This part closes the top of an air pressure regulator and houses its setting spring. Heights are from the body's top face.
- Screw into the body's M52×1.5 thread, 7 mm deep, and press a 50/37 mm washer down to −7.3 mm.
- Stop a 28 mm plate, top at −7.3 mm, after 1 mm of rise.
- Keep a 24 mm hexagon nut from turning between 45.5 and 27 mm; its 24.2 mm spring follows.
- Carry 980 N from a 24 mm thrust washer at 49 mm, round a 10 mm shaft.
- Seat the knob at 53 mm, stop its ledge (32.3 mm bore) at 61.2 mm after 4 mm of lift, and lock its 40 rim slots, 35.1 mm across, from 26 to 29.9 mm.
- Carry the 3.3 kg unit from a 3 mm plate with a 43 mm hole, under an M42×2 nut.
- Vent a 2 mm relief hole.
- 0–80 °C, oil, knocks; 8,000 a year.

Two threads, a nut guide, locking teeth and a snap fit for the knob are wanted in one housing. Injection-moulded acetal gives them all in one shot: it slides well on the nut and is springy enough for snap fingers.

The tower is 32 mm outside. Its hexagonal bore tapers from 25 to 24.5 mm across flats, which guides the nut and clears the spring. The section left is 804 − 541 = 263 mm², so 980 N gives 3.7 MPa, low enough for a plastic under constant load.

A 56.6 mm flange stops on the body, so the washer's height does not depend on how hard the bonnet is tightened. Six inner ribs end 1 mm above the plate and stop it.

Four fingers with barbs 33.8 mm across catch the knob's ledge by 0.7 mm a side. Two rows of seven pointed teeth, 9° apart, enter its slots. Two vents, 3 mm at their narrowest, have over four times the relief hole's area.

The part in CadQuery (millimetres):

```python
"""Bonnet."""

import math

import cadquery as cq

DIAPHRAGM_Z = 19.5
NIP = 1.2
PLATE_T = 2
RELIEF_LIFT = 1
BONNET_Z, BONNET_THREAD, PANEL_THREAD, PANEL_PITCH = 30, 52, 42, 2
KNOB_Z = 56
COLLAR_Z = 77.5


def turned(profile):
    """Revolves a profile of (radius, height)."""
    return cq.Workplane("XZ").polyline(profile).close().revolve(360, (0, 0, 0), (0, 1, 0))


def solid(profile):
    """A profile closed along its axis."""
    return [(0, profile[0][1]), *profile, (0, profile[-1][1])]


THRUST_T = 1.5
BONNET_FOOT, BONNET_ROOF = DIAPHRAGM_Z + NIP + PLATE_T - BONNET_Z, COLLAR_Z + THRUST_T - BONNET_Z
BONNET_TOP, KNOB_RIM = BONNET_ROOF + 4, KNOB_Z - BONNET_Z
SHOULDER, FLANGE_H, PANEL_NUT_H = KNOB_RIM - 1, 3, 4.5
LOCK_SLOTS, LOCK_H = 40, 3.6  # teeth and slots are pointed, so that they find each other at any setting
CATCH_Z, CATCH_R, FINGER_W = 35.2, 16.9, 7  # the bonnet's four barbed fingers, above the rim of the locked knob


def panel_groove(body, turns):
    """The visible turns of the panel thread."""
    r, z = PANEL_THREAD / 2, FLANGE_H + PANEL_NUT_H + 1
    helix = cq.Wire.makeHelix(PANEL_PITCH, PANEL_PITCH, r, cq.Vector(0, 0, z))
    turn = (
        cq.Workplane("XZ")
        .polyline([(r + 0.1, z - 0.85), (r - 1.1, z - 0.15), (r - 1.1, z + 0.15), (r + 0.1, z + 0.85)])
        .close()
        .sweep(cq.Workplane(obj=helix), isFrenet=True)
        .rotate((0, 0, 0), (0, 0, 1), 90)
    )
    for k in range(turns):
        body = body.cut(turn.translate((0, 0, k * PANEL_PITCH)))
    return body


def lock_tooth():
    point = (
        cq.Workplane("YZ")
        .polyline([(1.2, 0), (1.2, KNOB_RIM + LOCK_H - 2), (0, KNOB_RIM + LOCK_H), (-1.2, KNOB_RIM + LOCK_H - 2), (-1.2, 0)])
        .close()
        .extrude(20)
    )
    return (
        cq.Workplane("XY", origin=(0, 0, SHOULDER))
        .polyline([(15.8, -1.15), (17.4, -0.25), (17.4, 0.25), (15.8, 1.15)])
        .close()
        .extrude(LOCK_H + 2)
        .intersect(point)
    )


def make_bonnet():
    r, barb = PANEL_THREAD / 2, KNOB_RIM + CATCH_Z
    bonnet = turned(solid([
        (25.2, BONNET_FOOT), (BONNET_THREAD / 2, BONNET_FOOT + 0.8), (BONNET_THREAD / 2, 0), (28.3, 0.05), (28.3, FLANGE_H - 0.8),
        (27.3, FLANGE_H - 0.2), (r, FLANGE_H), (r, SHOULDER - 0.6), (r - 0.8, SHOULDER), (16, SHOULDER + 0.2), (16, BONNET_TOP),
    ]))

    tooth = lock_tooth()
    for k in range(-3, 4):  # a row of locking teeth in front and behind
        for start in (90, 270):
            bonnet = bonnet.union(tooth.rotate((0, 0, 0), (0, 0, 1), start + 360 * k / LOCK_SLOTS))

    # fingers
    fingers = (
        cq.Workplane("XY", origin=(0, 0, BONNET_TOP))
        .polarArray(15, 0, 360, 4)
        .rect(6, FINGER_W)
        .extrude(12, taper=0.5)
        .intersect(turned([
            (13.5, BONNET_TOP), (15.85, BONNET_TOP), (15.85, barb), (CATCH_R, barb), (CATCH_R, barb + 0.5), (15.85, barb + 2.5),
            (14.4, barb + 2.5), (14.1, BONNET_TOP + 0.6),
        ]))
    )
    bonnet = bonnet.union(fingers)

    # six ribs stiffen the flange and stop the diaphragm's plate
    ribs = (
        cq.Workplane(cq.Plane(origin=(0, 0, SHOULDER), xDir=(1, 0, 0), normal=(0, 0, -1)))
        .polarArray(18.6, 30, 360, 6)
        .rect(12, 2.6)
        .extrude(SHOULDER - BONNET_FOOT - RELIEF_LIFT, taper=0.5)
    )
    cavity = turned(solid([
        (22.2, BONNET_FOOT), (22.1, -1), (21.1, 0), (18.5, 0), (17.5, 1), (17.1, SHOULDER - 5), (14.8, SHOULDER - 3),
    ])).cut(ribs)
    bonnet = bonnet.cut(cavity)

    # for the nut
    guide = (
        cq.Workplane("XY", origin=(0, 0, SHOULDER - 4))
        .polygon(6, 25 / math.cos(math.radians(30)))
        .extrude(BONNET_ROOF - (SHOULDER - 4), taper=0.5)
        .edges(">Z")
        .fillet(0.25)
    )
    bonnet = bonnet.cut(guide)
    bonnet = bonnet.cut(cq.Workplane("XY").circle(5.15).extrude(KNOB_Z))

    # vents, four times the relief hole
    vents = (
        cq.Workplane("XZ", origin=(0, 22, 18))
        .pushPoints([(-4.5, 0), (4.5, 0)])
        .circle(3.2 / 2)
        .extrude(7, taper=1)
    )
    bonnet = bonnet.cut(vents)
    return panel_groove(bonnet, 8)


result = make_bonnet()
```
